Each planet gear in our gearbox spins between two steel carrier walls 15.2 mm apart, and something has to keep its end faces off them. I want one ring at each end of the planet.

The ring sits round the planet's pin, which is hardened and 8.01 mm in diameter. The planet is 14 mm wide and needs 0.2 mm of end play in total. Its bore is 11.02 mm, with 0.3 mm chamfers, and holds a needle cage 13 mm long, which must not wander out against the wall. The tooth roots begin at 22 mm diameter, so stay well inside that.

The gears are spur, so end thrust is slight, but the planet turns at up to 2,130 rpm against the ring, both ways, in grease. Six go into each gearbox, which makes 30,000 a year.

The gap sets the thickness: 15.2 - 14 - 0.2 leaves 1 mm for two rings, so each is 0.5 mm.

At that thickness and 30,000 a year, the ring is blanked from strip. A compound die pierces and blanks in one stroke, which keeps bore and rim concentric. The strip is spring steel, already hardened, so nothing has to be heat-treated flat afterwards. Tumbling takes off the burr that would otherwise scrape the planet.

The bore is 8.2 mm, loose enough to drop over the 8.01 mm pin. The outside is 14 mm. That covers the planet's 11.02 mm bore with a rubbing face about 1.2 mm wide and shuts in the needle cage, while staying 4 mm short of the tooth roots on each side. At 14 mm and 2,130 rpm the rim rubs at 1.6 m/s.

CAD program (build123d, mm):

```python
"""Thrust washer."""

from build123d import *

WASHER = (8.2, 14, 0.5)


def half_section(points, rounded=0):
    """A sketch to revolve, through (radius, z)."""
    with BuildSketch(Plane.XZ) as sketch:
        Polygon(*points, align=None)
        if rounded:
            fillet([v for v in sketch.vertices() if v.X > 0], rounded)
    return sketch.sketch


def band(d0, d1, z, length):
    """The half section of a ring or a groove."""
    return half_section([(d0 / 2, z), (d1 / 2, z), (d1 / 2, z + length), (d0 / 2, z + length)])


with BuildPart() as washer:
    revolve(band(*WASHER[:2], 0, WASHER[2]), Axis.Z)

result = washer.part
```
